- Turning face of a robot joint: takes torque from eight drive pins to the customer's link. z = 0 is the front face of the joint's mounting flange; the link seats at z = 3.5.
- Link: twelve M3 screws, 40 mm circle, from 15°.
- Main bearing: 45 mm bore, 6 wide, front at z = 0.44; a fixed 49 mm opening surrounds the front.
- Shaft bearing: 21 × 5 mm, front at z = 1.5, under a 31.95 mm cap with four M2 screws on 27 mm from 45°.
- On a 36 mm circle: 3.5 mm pins at 30° steps, reaching z = −0.97, except at 0, 90, 180, 270°, where M2.5 socket screws pass through 4.45 mm sleeves ending at z = −4.09.
- Gear disc runs behind z = −5.69; its 23.5 mm cage swings 0.7 mm and reaches z = −4.94.
- 75 N m peak, 1,040 N per pin, 24.5 N m tilt.
- 1,000 a year.

Pins, threads and two bearings share a body only 9.2 mm deep, so the walls are thin. The M3 threads come within 1.0 mm of the 45 mm bearing seat. That calls for 42CrMo4, turned and drilled. Both bearing seats are ground in one holding and the pin holes cut true to them; the part is then plated with its fits masked.

The drive pins are pressed into 3.49 mm holes and held over about 4.1 mm, between the chamfers. At peak each of the link's screws has 75 / (12 × 0.02) = 312 N to hold sideways. Friction does that: at 0.15 it takes 312 / 0.15 = 2,080 N of clamp per screw. An M3 of class 8.8 gives barely more, so the link needs class 12.9, which gives about 3.9 kN; 6 mm of thread in this steel bears it.

The face is 48 mm across, which leaves 0.5 mm to the fixed opening and forms the main bearing's shoulder. Pockets for the socket screws open toward the cap's recess, and their 2.5 mm heads end 0.1 mm below the face. Behind, 4.5 mm seats locate the sleeves, and a 27 mm recess gives the swinging cage room.

The model, in CadQuery:

```python
"""Output flange."""

import math

import cadquery as cq

FACE_Z = 3.5  # the output face
SEAM, EDGE, LEAD_IN = 0.1, 0.2, 0.3  # chamfers: at seams, on free edges, and where pieces go together
PIN_PRESS = 0.01
BEARING_PRESS = 0.01
REAMER_LEAD = 0.5
M3_MOUTH = 3.3  # the countersink of the open tapped holes
PITCH = {1.6: 0.35, 2: 0.4, 2.5: 0.45, 3: 0.5}
CLEARANCE = {1.6: 1.8, 2: 2.4, 2.5: 2.7, 3: 3.4}
MAIN_BEARING = (45, 55, 6, 47.8, 52.2, 2.8, 32)  # 6709-2RS, on j6 seats in H6 bores
FRONT_BEARING = (12, 21, 5, 14.7, 18.5, 2.5, 12)  # 6801-2RS
MAIN_ID, MAIN_W = MAIN_BEARING[0], MAIN_BEARING[2]
FRONT_OD, FRONT_W = FRONT_BEARING[1:3]
RING_PIN_L = 8
PIN_FLOAT = 0.2
DISC_T, DISC_FLOAT, WASHER_T = 4, 0.1, 0.38
CAGE_ROOM_D = 27
CAGE_ROOM_L = 0.9
CARRIER_PCD, TIES = 36, 4
OUT_PIN_D = 3.5
OUT_PIN_L = 15.8
OUT_PIN_PILOT = 3.3
OUT_PIN_ANGLES = [a for a in range(0, 360, 30) if a % 90]
SLEEVE_SEAT_D = 4.5
SLEEVE_SEAT_L = 1.6
MAIN_FRONT_Z = 0.5  # of the outer ring
LAND_FRONT_Z = MAIN_FRONT_Z - MAIN_W - WASHER_T
LAND_REAR_Z = LAND_FRONT_Z - RING_PIN_L - PIN_FLOAT
GEAR_MID_Z = (LAND_FRONT_Z + LAND_REAR_Z) / 2
GEAR_FRONT_Z = GEAR_MID_Z + WASHER_T / 2 + DISC_T + DISC_FLOAT
GEAR_REAR_Z = 2 * GEAR_MID_Z - GEAR_FRONT_Z
PRELOAD = 0.06  # each inner ring stands so far in from its outer ring
FLANGE_SHOULDER_Z = MAIN_FRONT_Z - PRELOAD
OUTPUT_D, OUTPUT_HOLES, OUTPUT_PCD, OUTPUT_START = 48, 12, 40, 15  # tapped M3
OUTPUT_THREAD_L, OUTPUT_BORE = 6, 19
CAP_D = 32
CAP_SEAT_Z = 1.5
CAP_SCREWS, CAP_PCD, CAP_START = 4, 27, 45
CAP_THREAD_L = 4.2
TIE_POCKET_W, TIE_SEAT_Z = 4.8, 0.9
CARRIER_HOLE_L = 2.5  # how deep the drive pins' rear ends sit in the carrier behind the gear, against a step there
OUT_PIN_TOP_Z = GEAR_REAR_Z - CARRIER_HOLE_L + OUT_PIN_L
OUT_PIN_HOLE_L = OUT_PIN_TOP_Z - GEAR_FRONT_Z + 0.2
OUTPUT_SECTION = [
    (FRONT_OD - BEARING_PRESS, CAP_SEAT_Z, LEAD_IN), (CAP_D, CAP_SEAT_Z), (CAP_D, FACE_Z, SEAM), (OUTPUT_D, FACE_Z, EDGE), (OUTPUT_D, FLANGE_SHOULDER_Z),
    (MAIN_ID, FLANGE_SHOULDER_Z), (MAIN_ID, GEAR_FRONT_Z, LEAD_IN), (CAGE_ROOM_D, GEAR_FRONT_Z, EDGE), (CAGE_ROOM_D, GEAR_FRONT_Z + CAGE_ROOM_L),
    (OUTPUT_BORE, GEAR_FRONT_Z + CAGE_ROOM_L, EDGE), (OUTPUT_BORE, CAP_SEAT_Z - FRONT_W), (FRONT_OD - BEARING_PRESS, CAP_SEAT_Z - FRONT_W)]


def spaced(count, start=0):
    return [start + 360 * k / count for k in range(count)]


def circle_of(pcd, angles):
    """Points on a pitch circle."""
    return [(pcd / 2 * math.cos(math.radians(a)), pcd / 2 * math.sin(math.radians(a))) for a in angles]


def outline(section):
    """The (radius, z) corners of a half section, with its chamfers cut."""
    corners, points = [cq.Vector(c[0] / 2, c[1]) for c in section], []
    for k, (corner, given) in enumerate(zip(corners, section)):
        if len(given) == 3:
            points += [corner + (other - corner).normalized() * given[2] for other in (corners[k - 1], corners[(k + 1) % len(corners)])]
        else:
            points.append(corner)
    return [(p.x, p.y) for p in points]


front = cq.Workplane("XY", origin=(0, 0, FACE_Z))
cap_seat = cq.Workplane("XY", origin=(0, 0, CAP_SEAT_Z))
rear = cq.Workplane(cq.Plane(origin=(0, 0, GEAR_FRONT_Z), xDir=(1, 0, 0), normal=(0, 0, -1)))

output_holes = circle_of(OUTPUT_PCD, spaced(OUTPUT_HOLES, OUTPUT_START))
cap_holes = circle_of(CAP_PCD, spaced(CAP_SCREWS, CAP_START))
tie_holes = circle_of(CARRIER_PCD, spaced(TIES))
pin_holes = circle_of(CARRIER_PCD, OUT_PIN_ANGLES)

flange = cq.Workplane("XZ").polyline(outline(OUTPUT_SECTION)).close().revolve(360, (0, 0, 0), (0, 1, 0))
flange = (
    flange
    .copyWorkplane(front).pushPoints(output_holes).cskHole(3, M3_MOUTH, 90, OUTPUT_THREAD_L)
    .copyWorkplane(front).pushPoints(output_holes).hole(3 - PITCH[3], OUTPUT_THREAD_L + 2 * PITCH[3])
    .copyWorkplane(cap_seat).pushPoints(cap_holes).hole(2, CAP_THREAD_L)
    .copyWorkplane(cap_seat).pushPoints(cap_holes).hole(2 - PITCH[2], CAP_THREAD_L + 2 * PITCH[2])
)

# the pockets of the tie screws open toward the cap
pockets = (
    cq.Workplane("XY", origin=(0, 0, CAP_SEAT_Z))
    .polarArray(CARRIER_PCD / 2 - 1.5, 0, 360, TIES)
    .slot2D(3 + TIE_POCKET_W, TIE_POCKET_W)
    .extrude(FACE_Z)
)
flange = (
    flange.cut(pockets)
    .copyWorkplane(front).pushPoints(tie_holes).cboreHole(CLEARANCE[2.5], TIE_POCKET_W, FACE_Z - TIE_SEAT_Z)
    .copyWorkplane(rear).pushPoints(tie_holes).cskHole(SLEEVE_SEAT_D, SLEEVE_SEAT_D + 2 * LEAD_IN, 90, SLEEVE_SEAT_L)
    .copyWorkplane(rear).pushPoints(pin_holes).cskHole(OUT_PIN_D - PIN_PRESS, OUT_PIN_D + 2 * LEAD_IN, 90, OUT_PIN_HOLE_L)
    .copyWorkplane(rear).pushPoints(pin_holes).hole(OUT_PIN_PILOT, OUT_PIN_HOLE_L + REAMER_LEAD)
)

result = flange
```
